This is the bottom half of a toy quadcopter's body, 100,000 a year; it carries the insides and stands the nose end on the floor. Measure z up from the floor, nose toward −y, with the body's middle at x = y = 0. The top half meets it at z = 20.75; ahead of y = −31 the seam climbs, to z = 26.8 at y = −41.7, and the top half's roof runs on over the nose. Four 10 mm wide arms enter at 45°, each with 3.86 mm eyes at (±18.0, ±20.0) and (±13.4, ±15.4), undersides at z = 20.75 in front and 13.25 behind; the top half's posts fill the outer eyes down to z = 23.85 and 16.35. A circuit board lies at z = 15.6 on 3.0 mm holes at (±8.8, −19) and (±8, 18.6). A 13 mm camera ball at (0, −31, 16.6) hangs from ears at x = ±9.2, z = 24.5. Two 3 mm lamps face forward at (±16.9, −42, 27.7). A 4.4 x 5 mm thumb slide travels 2 mm about (9.5, 0). A 22.9 mm wide battery case slides in from the tail, its underside at z = 22.8 and its rear end at y = 41.8. One arm may see 25 N, 65 mm outside its outer eye.

Nearly everything locates on this piece, so I want all those seats in one shot: injection-moulded ABS with 1 mm walls.

Each arm gets a pedestal with a hollow 3.8 mm post in its outer eye and a 5 mm high peg in the inner one. The 0.06 mm of play over 6.5 mm leaves about half a degree of swing. A 1.7 mm screw passes up through the post into the top half, its head in a pocket from below. At the rear the pocket sinks the 1.4 mm head; in front it is only about 0.95 mm deep, and the head stands 0.5 mm out of the chest. The rear arms lie under the seam, so their notches are here, with edges leaning 3.2° where the mould shuts.

The pegs alone don't hold the 25 N when it pushes an arm's tip sideways, toward y = 0. A peg then takes 25 x 65 / 6.5 = 250 N, which at half its height bends its foot to about 120 MPa; ABS yields at about 40. So I'm asking the top half's designer to run its roof on over each arm as a 2 mm thick hood, 0.1 mm clear of the arm's sides, to 20 mm beyond the outer eye. It belongs on top because the arms are open underneath, and stiff sideways only at their roofs. Bearing along its last 10 mm, so about 15 mm out, it leaves the peg 25 x 50 / 21.5 = 58 N, or 28 MPa. The hood's lip takes 25 + 58 = 83 N about 2 mm below its roof; over those 10 mm that is 83 x 2 x 6 / (10 x 2²) = 25 MPa. At the rear the lips hang below the seam, so they must start outside this half's walls: 2 mm beyond the outer eye on the side toward y = 0, and 12 mm beyond it on the other. The notches here then stay as they are. Until the top half has its hoods the pegs miss the 25 N, and neither half's mould should be cut.

Four posts carry the board, with 2.9 mm spigots through its holes and screw pilots down their middles. Two skids reach the floor at x = ±13.1, partly hollowed from inside.

The lamp holes, the nose grille and the beads on the skids face sideways to the draw. Two slides, both drawing forward, form them.

The part in build123d (millimetres):

```python
"""Lower shell."""

import functools
import math
from build123d import *

WALL = 1.0
DRAFT = 1.0
SHUT_OFF = 3.2  # lean of the edges of notches and slits, along which the mould's halves shut on each other
INSIDE_R = 0.55
PLAY = 0.1
ROTOR_X, ROTOR_Y = 64, 66
ROTORS = {"front left": (1, -1, 1, 53), "front right": (-1, -1, -1, 136), "rear right": (-1, 1, 1, 48), "rear left": (1, 1, -1, 147)}
SCREW_L = 5
PILOT_D = 1.1
BOSS_D = 3.2
BODY_CLEAR_D = 1.9
BODY_HEAD_ROOM_D = 3.5
ARM_W = 10
ARM_TOP = 5
ARM_UNDER = 2.5
ARM_L = 68.2
ARM_EDGE_R = 1.3
ROOT_X, POST_D, ROOT_SPLIT_Z = -65, 3.8, 0.6  # the shells' posts meet inside the arm's root
PEG_X, PEG_H = -71.5, 5  # a peg of the lower shell clocks the arm by a second eye
EYE_R = POST_D / 2 + WALL + 0.05
SEAM_Z, BELLY_Z = 20.75, 10.7
REAR_Z, FRONT_Z = SEAM_Z - ARM_TOP, SEAM_Z + ARM_UNDER  # of the pods: the rear arms lie under the seam, the front ones on it
SEAM_RAMP = [(-31, SEAM_Z), (-41.7, 26.8), (-42.2, 36)]  # (y, z)
SIDE_PLAN = [(20.2, -42.8), (21.3, -34), (21.3, -14.5), (17.9, -11.1)]
HIP_PLAN = [(21.8, 12), (21.8, 31.6), (15.5, 31.9), (15.4, 42)]
HULL_PLAN = [*SIDE_PLAN[1:], (17.1, 6.6), *HIP_PLAN]
HULL_FRONT, BULKHEAD = (19.2, -50), (20.05, -43.2)
KEEL_PLAN = [(15.3, -23.7), (15.3, -15.5), (26, -4.8), (26, 47)]
CHIN = [(-51, 24.9, 5), (-43, 22.9, 5), (-31, 19.0, 1), (-4, 18, 1)]  # underside of the chest: y, z, rise at ROOF_SPAN
TAIL_RAKE = [(38.5, BELLY_Z), (42.8, 20)]  # (y, z)
ROOF = [(-50, 14.3, 32.9, 32.6, 29.8), (-39, 14.0, 35.3, 34.7, 30.4), (-26, 13.6, 37.0, 36.3, 30.9), (-13, 13.1, 37.7, 37.0, 31.3),
        (0, 12.5, 37.7, 37.0, 31.5), (13, 11.8, 37.0, 36.4, 31.2), (26, 11.2, 35.6, 35.1, 30.5), (39, 10.8, 33.6, 33.2, 29.3)]
ROOF_SPAN, ROOF_T, EDGE_R = 23, 1.2, 0.7
NOSE_PLAN = [(0, -48.3), (14.2, -47.6), (24, -44.8), (24, 50)]
NOSE_Z, NOSE_LEAN = 32.5, 12
GRILLE_W, GRILLE_Z, GRILLE_PITCH, GROOVE_W, GROOVE_DEPTH, GROOVES = 26.6, 25.4, 1.8, 1.0, 0.6, 4
LAMP_X, LAMP_Y, LAMP_Z, LAMP_D, LAMP_POCKET_Y = 16.9, -42.2, 27.7, 3, -43.5
BEZEL_D, BEZEL_L = 5.4, 2.3
SKID_X, SKID_Y, SKID_T, SKID_L, SKID_BEAD = 13.1, -18.6, 3.0, 7.6, 0.9
AIR_SLOTS = [*[(x, -38.2) for x in (-11.4, -9, 9, 11.4)], *[(x, 30) for x in (-4.8, -2.4, 0, 2.4, 4.8)]]  # in under the chin, out at the tail
AIR_SLOT_W, AIR_SLOT_L = 1.3, 6
CAMERA_Y = -31
CAMERA_Z = 16.6
CAMERA_R = 6.5
CAMERA_EAR_X = 9.2
CAMERA_EAR_Z = 24.5
BOARD_Z = 15.6
BOARD_HOLES = [(x * side, y) for x, y in ((8.8, -19), (8, 18.6)) for side in (1, -1)]
SPIGOT_D = 2.9
SPIGOT_H = 2.8
SWITCH_AT = (9.5, 0)
SWITCH_THROW = 2
SLIDER_L = 4.4
SLIDER_W = 5
PACK_W = 22.9
PACK_BACK = 41.8
PACK_Z = 22.8
BASE = (Align.CENTER, Align.CENTER, Align.MIN)
HANG = (Align.CENTER, Align.CENTER, Align.MAX)


def slope(degrees):
    return math.tan(math.radians(degrees))


def pod(name):
    """Where a pod's coordinates lie in the aircraft."""
    sx, sy, *_ = ROTORS[name]
    return Location((sx * ROTOR_X, sy * ROTOR_Y, FRONT_Z if sy < 0 else REAR_Z), (0, 0, math.degrees(math.atan2(sy, sx))))


def on_pod(name, x, y, z):
    return tuple((pod(name) * Pos(x, y, z)).position)


def plan(half, inset=0.0):
    """A symmetric outline from its left half, each side moved in by inset; a point on the middle line becomes a shallow bow."""
    points = [Vector(p) for p in (*half, *[(-x, y) for x, y in reversed(half) if x])]
    inward = [Vector(0, 0, 1).cross(b - a).normalized() for a, b in zip(points, points[1:] + points[:1])]
    points = [p + (m + n) * (inset / (1 + m.dot(n))) for p, m, n in zip(points, inward[-1:] + inward, inward)]
    if half[0][0]:
        return Face(Wire.make_polygon(points))
    return Face(Wire([Edge.make_three_point_arc(points[-1], *points[:2]), *Wire.make_polygon(points[1:], close=False).edges()]))


def block(half, z0, z1, inset=0.0, r=1.5):
    """A plan drawn from z0 to z1 with draft and round corners."""
    with BuildPart() as form:
        loft([Pos(0, 0, z) * plan(half, inset + abs(z - z0) * slope(DRAFT)) for z in (z0, z1)], ruled=True)
        fillet([e for e in form.edges() if abs(e.tangent_at(0.5).Z) > 0.9], max(r - inset, INSIDE_R + 0.15))
    return form.part


def creases(solid):
    """The edges at which two faces meet in a corner."""
    normals = {}
    for face in solid.faces():
        for edge in face.edges():
            normals.setdefault(edge, []).append(face.normal_at(edge @ 0.5))
    return [edge for edge, pair in normals.items() if pair[0].get_angle(pair[-1]) > 20]


def side_view(points):
    """A polygon of (y, z) points on the aircraft's middle plane."""
    return Plane.YZ * Face(Wire.make_polygon(points))


def turned(points):
    """A polygon of (radius, z) points, to revolve about z."""
    return Plane.XZ * Face(Wire.make_polygon(points))


def roof_section(row, drop, crease_r):
    y, strip, crown, edge, side = row
    at = lambda x, z: Vector(x, y, z - drop)
    skirt = [at(strip, edge), at(ROOF_SPAN, side), at(ROOF_SPAN, 15), at(-ROOF_SPAN, 15), at(-ROOF_SPAN, side), at(-strip, edge)]
    section = Face(Wire([Edge.make_three_point_arc(skirt[-1], at(0, crown), skirt[0]), *Wire.make_polygon(skirt, close=False).edges()]))
    if crease_r:
        section = section.fillet_2d(crease_r, [v for v in section.vertices() if abs(abs(v.X) - strip) < 0.01])
    return section


@functools.cache
def under_roof(drop=0.0, crease_r=0.0):
    """All that lies under the faceted top, lowered by drop. The nose facet meets the rest in a crease."""
    with BuildPart() as form:
        loft([roof_section(row, drop, crease_r) for row in ROOF[:2]])
        loft([roof_section(row, drop, crease_r) for row in ROOF[1:]])
    return form.part


def arm_notch(name):
    """Where an arm passes the body's wall; it widens toward the seam. The arm bears on its end and on the other shell's rim."""
    way = 1 if ROTORS[name][1] < 0 else -1
    rim, end, width = (-ARM_UNDER - 1, ARM_TOP, ARM_W) if way > 0 else (ARM_TOP + 1, -ARM_UNDER, ARM_W + 2 * PLAY)
    with BuildPart() as notch:
        for z in (end, rim):
            lean = abs(z - end) * slope(SHUT_OFF)
            with BuildSketch(Plane.XY.offset(z)):
                with Locations((-ARM_L - 0.4, 0)):
                    Rectangle(16 + lean, width + 2 * lean, align=(Align.MIN, Align.CENTER))
        loft()
        fillet([e for e in notch.edges().filter_by(Axis.X) if abs(e.center().Z - end) < 0.01], ARM_EDGE_R if way > 0 else 0.15)
    return pod(name) * notch.part


def fascia(back=0.0):
    """All that lies behind the nose's face, which leans back toward the chin."""
    with BuildPart() as form:
        extrude(Pos(0, back - 4 * slope(NOSE_LEAN), NOSE_Z + 4) * plan(NOSE_PLAN), 30, dir=(0, slope(NOSE_LEAN), -1))
    return form.part


def chin_section(row, lift):
    y, z, rise = row
    at = lambda x, dz: Vector(x, y, z + lift + dz)
    bilges = [Edge.make_tangent_arc(at(side * 14, 0), (side, 0, 0), at(side * ROOF_SPAN, rise)) for side in (1, -1)]
    sides = Wire.make_polygon([at(ROOF_SPAN, rise), (ROOF_SPAN, y, 0), (-ROOF_SPAN, y, 0), at(-ROOF_SPAN, rise)], close=False)
    return Face(Wire([Edge.make_line(at(-14, 0), at(14, 0)), bilges[0], *sides.edges(), bilges[1]]))


@functools.cache
def lower_form(inset=0.0):
    """The lower shell's outside before it is cut to the seam, or the room that lies inset inside it."""
    top = NOSE_Z + 2
    flare = (top - SEAM_Z) * slope(DRAFT)
    hollow = inset == WALL
    with BuildPart() as chin:
        loft([chin_section(row, 1.1 * inset) for row in CHIN], ruled=True)
        with BuildPart(mode=Mode.SUBTRACT) as keel:
            add(block(KEEL_PLAN, top, BELLY_Z + WALL if hollow else -1, inset))
            if hollow:
                fillet(keel.edges().group_by(Axis.Z)[0], INSIDE_R)
    with BuildPart() as form:
        add(block([BULKHEAD if inset else HULL_FRONT, *HULL_PLAN], top, BELLY_Z + inset, inset - flare))
        if not inset:
            fillet(form.edges().group_by(Axis.Z)[0], EDGE_R)
        (y0, z0), (y1, z1) = TAIL_RAKE
        extrude(side_view([(y0 - 1.2 * inset, z0), (y1 - 1.2 * inset, z1), (y1 + 5, z1), (y1 + 5, z0)]), 24, both=True, mode=Mode.SUBTRACT)
        if hollow:
            fillet([e for e in creases(form.part) if e.center().Z < SEAM_Z], INSIDE_R)
        if inset:
            add(block([(GRILLE_W / 2, -50), (GRILLE_W / 2, -38)], top, BELLY_Z + 5, inset))
        add(fascia(inset * (WALL + GROOVE_DEPTH)), mode=Mode.INTERSECT)
        add(chin.part, mode=Mode.SUBTRACT)
        if hollow:
            keel_x, keel_y = KEEL_PLAN[0]
            fillet([e for e in creases(form.part) if e.center().Z < NOSE_Z and (e.center().Y < keel_y or abs(e.center().X) > keel_x + 2 * WALL)], INSIDE_R)
    return form.part


def above_seam():
    """All that lies over the lower shell's rim, and over the nose."""
    with BuildPart() as form:
        extrude(side_view([(60, SEAM_Z), *[(y - PLAY * (z > SEAM_Z), z) for y, z in SEAM_RAMP], (60, SEAM_RAMP[-1][1])]), 35, both=True)
        with BuildPart():
            with Locations((0, -45, 25)):
                Box(44, 9, 11, align=BASE)
            add(under_roof(ROOF_T + PLAY), mode=Mode.SUBTRACT)
    return form.part


def lamp_holes():
    with BuildPart() as holes:
        with Locations(*[Location((side * LAMP_X, LAMP_Y + 0.5, LAMP_Z), (90, 0, 0)) for side in (1, -1)]):
            Cylinder(LAMP_D / 2 + PLAY, 7, align=BASE)
    return holes.part


def skid(side):
    """A front leg, with a bead along the inside of its foot."""
    half, top = SKID_T / 2, BELLY_Z + WALL / 2
    with BuildPart() as leg:
        with BuildSketch(Plane.XZ) as section:
            Polygon(*[(side * x, z) for x, z in ((-half - SKID_BEAD, 0), (half - 0.2, 0), (half, top), (-half, top), (-half, 4.2), (-half - SKID_BEAD, 3.0))], align=None)
            fillet(section.vertices().group_by(Axis.Y)[0], 1.5)
        extrude(amount=SKID_L, both=True)
        with BuildSketch(Plane.YZ) as view:
            Polygon((-SKID_L / 2, 0), (SKID_L / 2, 0), (SKID_L / 2 + 1.2, top), (-SKID_L / 2 - 0.4, top), align=None)
            fillet(view.vertices().group_by(Axis.Y)[0], 0.8)
        extrude(amount=SKID_T, both=True, mode=Mode.INTERSECT)
    return Location((side * SKID_X, SKID_Y, 0), (0, 0, side * DRAFT)) * leg.part


def skid_cores():
    # The skids are hollowed from inside the hull, ahead of the pegs' pedestals
    with BuildPart() as cores:
        with BuildSketch(Plane.XY.offset(BELLY_Z + WALL)):
            with Locations((SKID_X, SKID_Y), (-SKID_X, SKID_Y)):
                Rectangle(SKID_T - 2.1 * WALL, SKID_L / 2 - WALL, align=(Align.CENTER, Align.MAX))
        extrude(amount=1.6 - BELLY_Z - WALL, taper=0.6)
    return cores.part


def spigot(d, height):
    """A locating pin with draft and a lead-in."""
    top_r = d / 2 - height * slope(0.55)
    with BuildPart() as pin:
        revolve(turned([(0, 0), (d / 2, 0), (top_r, height - 0.4), (top_r - 0.25, height), (0, height)]), Axis.Z)
    return pin.part


def screw_pockets():
    """The body screws' pockets and holes, from below."""
    with BuildPart() as pockets:
        with Locations(*[on_pod(name, ROOT_X, 0, -ARM_UNDER - WALL) for name in ROTORS]):
            Cone(BODY_HEAD_ROOM_D / 2 + 0.05, BODY_HEAD_ROOM_D / 2, 4, align=HANG)
            Cone(BODY_CLEAR_D / 2 + 0.03, BODY_CLEAR_D / 2 - 0.03, WALL + ARM_UNDER + ROOT_SPLIT_Z - 2 * PLAY, align=BASE)
    return pockets.part


def lower_openings():
    """The camera's hole, the slider's slot and the air slots, all from below."""
    with BuildPart() as openings:
        with Locations((0, CAMERA_Y, CAMERA_Z)):
            Cylinder(CAMERA_R + 0.2, 7, align=BASE)
        with Locations((*SWITCH_AT, BELLY_Z)):
            Box(SWITCH_THROW + SLIDER_L + 0.5, SLIDER_W + 0.5, 2 * WALL + 0.4)
        for x, y in AIR_SLOTS:
            with BuildSketch(Plane.XY.offset(SEAM_Z - 1 if y < 0 else BELLY_Z - 1)):
                with Locations((x, y)):
                    SlotOverall(AIR_SLOT_L, AIR_SLOT_W, rotation=90)
            extrude(amount=5, taper=DRAFT)
    return openings.part


@functools.cache
def make_lower_shell():
    with BuildPart() as grooves:
        with Locations(*[(0, LAMP_Y - 4, GRILLE_Z + k * GRILLE_PITCH) for k in range(GROOVES)]):
            Box(GRILLE_W, 6, GROOVE_W)
        add(fascia(GROOVE_DEPTH), mode=Mode.SUBTRACT)
    with BuildPart() as lamp_pockets:
        with BuildSketch(Plane.XZ.offset(-LAMP_POCKET_Y)):
            with Locations(*[(side * (LAMP_X + 3), LAMP_Z + 3) for side in (1, -1)]):
                RectangleRounded(10, 10, 1.5)
        extrude(amount=6, taper=-3)
        with Locations(*[Location((side * LAMP_X, LAMP_POCKET_Y, LAMP_Z), (90, 0, 0)) for side in (1, -1)]):
            Cone(BEZEL_D / 2, BEZEL_D / 2 - 0.15, BEZEL_L, align=BASE, mode=Mode.SUBTRACT)
    with BuildPart() as shell:
        add(lower_form())
        add(lower_form(WALL), mode=Mode.SUBTRACT)
        add(above_seam(), mode=Mode.SUBTRACT)
        add(grooves.part, mode=Mode.SUBTRACT)
        add(lamp_pockets.part, mode=Mode.SUBTRACT)
        add(lamp_holes(), mode=Mode.SUBTRACT)
        for name in ("rear left", "rear right"):
            add(arm_notch(name), mode=Mode.SUBTRACT)
        for side in (1, -1):
            add(skid(side))
        add(skid_cores(), mode=Mode.SUBTRACT)
        # Sill under the battery
        with Locations((0, PACK_BACK - 0.3, SEAM_Z)):
            Box(PACK_W, 0.9, PACK_Z - SEAM_Z - 0.3, align=BASE)
        # Pedestals with a post and a peg for each arm, spigoted posts for the board, and bosses for the camera
        with BuildPart() as inside:
            for name in ROTORS:
                with Locations(on_pod(name, ROOT_X, 0, -ARM_UNDER)):
                    Cone(EYE_R + 0.1, EYE_R, 4, align=HANG)
                    add(spigot(POST_D, ARM_UNDER + ROOT_SPLIT_Z - 2 * PLAY))
                x, y, z = on_pod(name, PEG_X, 0, -ARM_UNDER)
                with Locations((x, y, z)):
                    Cone(2.7 + (z - BELLY_Z) * slope(0.6), 2.7, z - BELLY_Z, align=HANG)
                    add(spigot(POST_D, PEG_H))
                with Locations((x, y, z + PEG_H)):
                    Cone(0.9 - (z + PEG_H - BELLY_Z) * slope(0.55), 0.9, z + PEG_H - BELLY_Z, align=HANG, mode=Mode.SUBTRACT)
            with Locations(*[(x, y, BOARD_Z) for x, y in BOARD_HOLES]):
                Cone(2.15, 2.05, BOARD_Z - BELLY_Z, align=HANG)
                add(spigot(SPIGOT_D, SPIGOT_H))
            with Locations(*[(x, y, BOARD_Z + SPIGOT_H) for x, y in BOARD_HOLES]):
                Cone(PILOT_D / 2 - 0.04, PILOT_D / 2 + 0.02, SCREW_L + 0.5, align=HANG, mode=Mode.SUBTRACT)
            with Locations(*[(side * CAMERA_EAR_X, CAMERA_Y, CAMERA_EAR_Z) for side in (1, -1)]):
                Cone(BOSS_D / 2 + 0.1, BOSS_D / 2, 6, align=HANG)
                Cylinder(PILOT_D / 2, SCREW_L - WALL, align=HANG, mode=Mode.SUBTRACT)
            add(lower_form(WALL / 2), mode=Mode.INTERSECT)
        add(screw_pockets(), mode=Mode.SUBTRACT)
        add(lower_openings(), mode=Mode.SUBTRACT)
    return shell.part


result = make_lower_shell()
```
